The aisle end of a power supply's case carries its fan, feed inlet and handle. Datum in mm: x from the case's middle, z from its underside, depth inward from the panel's inner face.

- Case end: 78 x 40, upper +x corner cut 5.3 at 45°; inner side faces at x ±36.9 over z 22.5-31.5, where the cover's skirt lines the walls, and ±38 below; floor top at z 1.
- M3 screws enter through both sides at depth 30, z 26.5, and through the floor at depth 6, x 14.5 and 24.5.
- Fan: centre x/z -12.3/20, bore 38, screws 4.2 on a 32 square.
- Handle: M2.5 screws from inside, x/z -35.1/18 and 11.9/18; pull 150 N.
- Inlet at 25.5/22.5: boss of radius 2.75 round poles at ±3.2/-2.2 and 0/2.2 from there; 2.9 screws at 21/30, 30/30.
- Light pipes, 3 mm: x 12.5, 18, 23.5, z 7.6. M4 earth stud: 12.8/28.5.
- A spring strip, inner face at x 37.1, passes at z 3-12.6; stop it after 4.2 inward.

The handle's 150 N pull sets the thickness: 1.5 mm galvanised steel, pressed and folded in one die. Two tabs, 13 mm wide, reach 35 mm into the case to meet the side screws, and a foot 20 mm wide takes the floor screws. Drawn collars give each screw 2.8 mm of thread.

The tabs sit at different heights. The left one starts at z 22.5, above the handle's screw head. The right one ends at z 30.5, below the cut corner.

Over the fan, 37 hexagonal holes of 4 mm leave webs of 1.5 mm and open about 510 mm². The inlet's window is a rounded triangle, 0.15 mm larger all round than the boss. At the lower right the panel is cut back to x 32.9, and this edge is the strip's stop.

How far the sheet flexes near the handle's right leg, between foot and tabs, is to be tested.

CAD program (FreeCAD, mm):

```python
"""End panel.

x and z are the brief's; y runs outward, with the panel's inner face at y = 286, so depth is 286 - y.
"""

import FreeCAD as App
import Part
from FreeCAD import Vector
from math import cos, radians, sin, sqrt, tan

WIDTH, HEIGHT, LENGTH = 78, 40, 286
T = 1
SIDE = WIDTH / 2
KEY = 5.3
NEST = 0.1  # play between wall, skirt and panel tab
SCREW_Z = 26.5
PANEL_SCREW = (256, SCREW_Z)
M3 = 3
M3_CLEAR = 3.4
FAN_HOLES = 32
FAN_X = -12.3
FAN_CLEAR = 4.5
FAN_SCREWS = [(FAN_X + i * FAN_HOLES / 2, HEIGHT / 2 + j * FAN_HOLES / 2) for i in (-1, 1) for j in (-1, 1)]
PANEL_T, PANEL_R, PANEL_COLLAR_H = 1.5, 1.2, 1.3
FACE = LENGTH + PANEL_T
PANEL_MARGIN, PANEL_TAB_Z, PANEL_TAB_END = 0.2, {1: (17.5, 30.5), -1: (22.5, 35.5)}, 251
PANEL_FOOT_X, PANEL_FOOT_END = (9.5, 29.5), 276
FLOOR_SCREWS = [(14.5, 280), (24.5, 280)]
GRILLE_AF, GRILLE_PITCH = 4, 5.5
HANDLE_XS = (-35.1, 11.9)
HANDLE_Z = 18
HANDLE_CLEAR = 2.9
EARTH = (12.8, 28.5)
EARTH_D = 4
LAMP_XS = (12.5, 18, 23.5)
LAMP_Z = 7.6
PIPE_D = 3
INLET, POLES = (25.5, 22.5), [(3.2, -2.2), (0, 2.2), (-3.2, -2.2)]  # return, earth, -48 V; the cord leaves straight to the rear
INLET_SCREWS = [(INLET[0] + i * 4.5, 30) for i in (-1, 1)]
WINDOW_R = 2.9
LATCH_T = 0.9
LATCH_ROOT = 244
LATCH_SWING = 5.5  # the strip bends in a curve, and is taken to turn about its root
LATCH_WINDOW_Z = 13.2
LATCH_STOP_X = SIDE - T - LATCH_T - (FACE - LATCH_ROOT) * tan(radians(LATCH_SWING))
INNER = SIDE - 1.5 * T - NEST
END = LENGTH + PANEL_T / 2
PANEL_TAB_X, PANEL_FOOT_Z = INNER - T / 2 - NEST - PANEL_T / 2, T + PANEL_T / 2
PANEL_TAB_LINE = [(PANEL_TAB_X - 3, END), (PANEL_TAB_X, END), (PANEL_TAB_X, PANEL_TAB_END)]
PANEL_FOOT_LINE = [(END, PANEL_FOOT_Z + 3), (END, PANEL_FOOT_Z), (PANEL_FOOT_END, PANEL_FOOT_Z)]
PANEL_TOP = HEIGHT - PANEL_MARGIN
PANEL_OUTLINE = [(-SIDE, PANEL_MARGIN), (LATCH_STOP_X, PANEL_MARGIN), (LATCH_STOP_X, LATCH_WINDOW_Z), (SIDE, LATCH_WINDOW_Z),
                 (SIDE, PANEL_TOP - KEY), (SIDE - KEY, PANEL_TOP), (-SIDE, PANEL_TOP)]
PANEL_NOTCH_X, PANEL_NOTCH_Z = PANEL_TAB_X - PANEL_R - PANEL_T, PANEL_FOOT_Z + PANEL_R + PANEL_T
GRILLE = [(FAN_X + (i + j / 2) * GRILLE_PITCH, HEIGHT / 2 + j * GRILLE_PITCH * sqrt(3) / 2)
          for i in range(-3, 4) for j in range(-3, 4) if abs(i + j) < 4]
HEXAGON = [(GRILLE_AF / sqrt(3) * sin(radians(60 * i)), GRILLE_AF / sqrt(3) * cos(radians(60 * i))) for i in range(6)]
INLET_HOLES = [(x, z, M3_CLEAR) for x, z in INLET_SCREWS]
PANEL_HOLES = [*INLET_HOLES, *[(x, z, FAN_CLEAR) for x, z in FAN_SCREWS], *[(x, HANDLE_Z, HANDLE_CLEAR) for x in HANDLE_XS],
               *[(x, LAMP_Z, PIPE_D) for x in LAMP_XS], (*EARTH, EARTH_D)]


def outline(points):
    """The flat face at the panel's outer side, from its corners in x and z."""
    corners = [Vector(x, FACE, z) for x, z in points]
    return Part.Face(Part.makePolygon(corners + corners[:1]))


def strip(line, thickness=PANEL_T, radius=PANEL_R):
    """The section of a sheet with one square bend, from its centre line and its inside radius."""
    start, corner, end = line
    a, b = start - corner, end - corner
    along, down = Vector(a).normalize(), Vector(b).normalize()
    half, bend = thickness / 2, radius + thickness / 2

    def at(u, v):
        return corner + along * u + down * v

    outer = bend - (bend + half) * sqrt(0.5)
    inner = bend - radius * sqrt(0.5)
    return Part.Face(Part.Wire([
        Part.LineSegment(at(a.Length, -half), at(bend, -half)).toShape(),
        Part.Arc(at(bend, -half), at(outer, outer), at(-half, bend)).toShape(),
        Part.LineSegment(at(-half, bend), at(-half, b.Length)).toShape(),
        Part.LineSegment(at(-half, b.Length), at(half, b.Length)).toShape(),
        Part.LineSegment(at(half, b.Length), at(half, bend)).toShape(),
        Part.Arc(at(half, bend), at(inner, inner), at(bend, half)).toShape(),
        Part.LineSegment(at(bend, half), at(a.Length, half)).toShape(),
        Part.LineSegment(at(a.Length, half), at(a.Length, -half)).toShape(),
    ]))


def between(u0, u1, v0, v1):
    """A rectangular notch through the panel, from its four sides."""
    return Part.makeBox(abs(u1 - u0), PANEL_T, abs(v1 - v0), Vector(min(u0, u1), LENGTH, min(v0, v1)))


x0, x1 = PANEL_FOOT_X
inward = Vector(0, -PANEL_T, 0)

# the flat face, with its grille and round holes
panel = outline(PANEL_OUTLINE).extrude(inward)
holes = [outline([(x + u, z + v) for u, v in HEXAGON]).extrude(inward) for x, z in GRILLE]
for x, z, d in PANEL_HOLES:
    holes.append(Part.makeCylinder(d / 2, PANEL_T, Vector(x, FACE, z), Vector(0, -1, 0)))
panel = panel.cut(holes)

# the window: a rounded triangle round the inlet's three poles, which lets its boss through
window = outline([(INLET[0] + x, INLET[1] + z) for x, z in POLES]).makeOffset2D(WINDOW_R).extrude(inward)
panel = panel.cut(window)

# notches beside the bends
for side, (z0, z1) in PANEL_TAB_Z.items():
    panel = panel.cut(between(side * PANEL_NOTCH_X, side * SIDE, z0 - PANEL_T, z1 + PANEL_T))
panel = panel.cut(between(x0 - PANEL_T, x1 + PANEL_T, 0, PANEL_NOTCH_Z))

# side tabs and foot
for side, (z0, z1) in PANEL_TAB_Z.items():
    tab = strip([Vector(side * x, y, z0) for x, y in PANEL_TAB_LINE])
    panel = panel.fuse(tab.extrude(Vector(0, 0, z1 - z0)))
foot = strip([Vector(x0, y, z) for y, z in PANEL_FOOT_LINE])
panel = panel.fuse(foot.extrude(Vector(x1 - x0, 0, 0)))

# drawn collars, tapped M3
COLLAR_R = (M3 + PANEL_T) / 2
for side in (1, -1):
    collar = Part.makeCylinder(COLLAR_R, PANEL_COLLAR_H,
                               Vector(side * (PANEL_TAB_X - PANEL_T / 2), *PANEL_SCREW), Vector(-side, 0, 0))
    panel = panel.fuse(collar)
for x, y in FLOOR_SCREWS:
    panel = panel.fuse(Part.makeCylinder(COLLAR_R, PANEL_COLLAR_H, Vector(x, y, T + PANEL_T)))
panel = panel.cut(Part.makeCylinder(M3 / 2, WIDTH, Vector(-SIDE, *PANEL_SCREW), Vector(1, 0, 0)))
for x, y in FLOOR_SCREWS:
    panel = panel.cut(Part.makeCylinder(M3 / 2, T + PANEL_T + PANEL_COLLAR_H, Vector(x, y, 0)))

result = panel.removeSplitter()
Part.show(result)
```
